A clamp spindle is turned by hand through a loose cross bar, and this is that bar.

It passes through an 8.3 mm hole drilled square across the spindle's round head, which is 14.6 mm in diameter. It has to slide from side to side, so that the welder can pull on a long end or spin it when centred, and it must never fall out. The clamp's upright stands about 140 mm from the spindle's axis; stay within 130 mm of the axis at full slide, so that the bar swings past.

Full clamping takes 10 Nm, from a gloved hand pulling with no more than 150 N at the end of the bar. Spatter and dust are normal. Quantity: 8,000 a year.

For 10 Nm at under 150 N, the hand has to pull about 70 mm from the axis. A bar 98 mm long does this by sliding: its end knob stops at the head with the other tip 81 mm out, well clear of the upright.

The rod is 8 mm, which slides in the 8.3 mm hole. Pulling with 143 N at 70 mm bends it at the head's surface with about 9 Nm, and 9,000 / 50.3 = 179 MPa is modest for bright drawn C45.

Both ends swell to 9.4 mm over a length of 10 mm, too wide for the hole. One is cold headed before plating. The other can only be formed once the bar is through the head, so the steel stays unhardened and the knobs are low.

CAD program (CadQuery, mm):

```python
"""Tommy bar."""

import cadquery as cq

BAR_D, BAR_L, KNOB_D, KNOB_L = 8, 98, 9.4, 10

end = BAR_L / 2

result = (
    cq.Workplane("XZ")
    .moveTo(0, -end)
    .lineTo(BAR_D / 2, -end)
    .threePointArc((KNOB_D / 2, -end + KNOB_L / 2), (BAR_D / 2, -end + KNOB_L))
    .lineTo(BAR_D / 2, end - KNOB_L)
    .threePointArc((KNOB_D / 2, end - KNOB_L / 2), (BAR_D / 2, end))
    .lineTo(0, end)
    .close()
    .revolve(360, (0, 0, 0), (0, 1, 0))
)
```
